- Carries a cart's control devices, wired on the bench, then put into the cabinet through a 790 × 220 window with 12 mm corners.
- Datum: plate centre (x, y).
- Cabinet standoffs, M6: x = ±97 and ±380, y = ±98.
- Devices, M5 screws, as centre and screw spacing:
  - two motor controllers (±168, -20), 100 × 156
  - logic controller (-35, 45), 90 × 86
  - pairs, one above the other: safety relay (57, 45), 86; charge fuse (-254, 20), 96; control fuse (-306, -68), 56; contactor (-306, 20), 86; negative bar (-356, 20), 96; converter (262, -20), 116; radio (324, -20), 116; door socket (374, 48), 66
- Circuit board: six press-in M3 standoffs, 4.2 holes, at x = 0 and ±75, y = -25 and -99.
- The motor controllers give off heat.
- 40 a year.

The plate has to pass the window with everything on it, so it is 784 × 214, 3 mm smaller on every side. Its corners are rounded to 5, which also clears the window's 12 mm corners.

I use 5052 aluminium, 5 mm thick. It spreads the heat of the two motor controllers over the whole plate, and steel would do that far less well. It also keeps the loaded plate light enough to guide in by hand: bare, it weighs about 0.784 × 0.214 × 0.005 × 2680 = 2.2 kg.

The thickness gives the M5 screws one diameter of thread. All 28 device holes are tapped, so nobody needs to reach behind the plate with a nut. Eight 6.6 holes take the cabinet's screws, and six 4.2 holes take the board's standoffs.

Outline and clearance holes are laser cut; the threads and standoff holes are drilled afterwards. The aluminium stays bare.

CAD program (CadQuery, mm):

```python
"""Mounting plate. It also spreads the heat of the motor controllers."""

import cadquery as cq

MOTOR_X = 168
CHASSIS = (784, 214, 5)
CHASSIS_SCREWS = [(x, y) for x in (-380, -97, 97, 380) for y in (-98, 98)]
BOARD_AT = (0, -62)
BOARD_SCREWS = [(x, y) for x in (-75, 0, 75) for y in (-37, 37)]
DEVICES = {  # width, height, depth, and the places on the mounting plate
    "Motor controller": (120, 170, 50, [(MOTOR_X, -20), (-MOTOR_X, -20)]),
    "Logic controller": (110, 100, 58, [(-35, 45)]),
    "Safety relay": (66, 100, 58, [(57, 45)]),
    "Charge fuse": (36, 110, 34, [(-254, 20)]),
    "Control fuse": (24, 70, 30, [(-306, -68)]),
    "Contactor": (56, 100, 60, [(-306, 20)]),
    "Negative bar": (30, 110, 26, [(-356, 20)]),
    "Converter": (50, 130, 38, [(262, -20)]),
    "Radio receiver": (62, 130, 48, [(324, -20)]),
    "Door socket": (28, 80, 30, [(374, 48)])}
EAR = 14
CLEAR = {3: 3.4, 4: 4.5, 5: 5.5, 6: 6.6, 8: 9, 10: 11, 12: 13.5, 16: 17.5, 20: 22}
STANDOFF_D = {3: 4.2, 6: 8.7}
SIDES = (-1, 1)


def grid(width, height):
    return [(x * width / 2, y * height / 2) for x in SIDES for y in SIDES]


def device_screws(name):
    width, height = DEVICES[name][:2]
    return grid(width - 20, height - EAR) if width > 100 else [(0, s * (height - EAR) / 2) for s in SIDES]


DEVICE_TAPS = [(x + u, y + v) for name in DEVICES for x, y in DEVICES[name][3] for u, v in device_screws(name)]
BOARD_POSTS = [(BOARD_AT[0] + u, BOARD_AT[1] + v) for u, v in BOARD_SCREWS]

plate = (
    cq.Workplane("XY")
    .box(*CHASSIS, centered=(True, True, False))
    .edges("|Z").fillet(5)
    .faces(">Z").workplane(origin=(0, 0, 0))
    .pushPoints(CHASSIS_SCREWS).hole(CLEAR[6])
    .pushPoints(DEVICE_TAPS).hole(5)
    .pushPoints(BOARD_POSTS).hole(STANDOFF_D[3])
)

result = plate
```
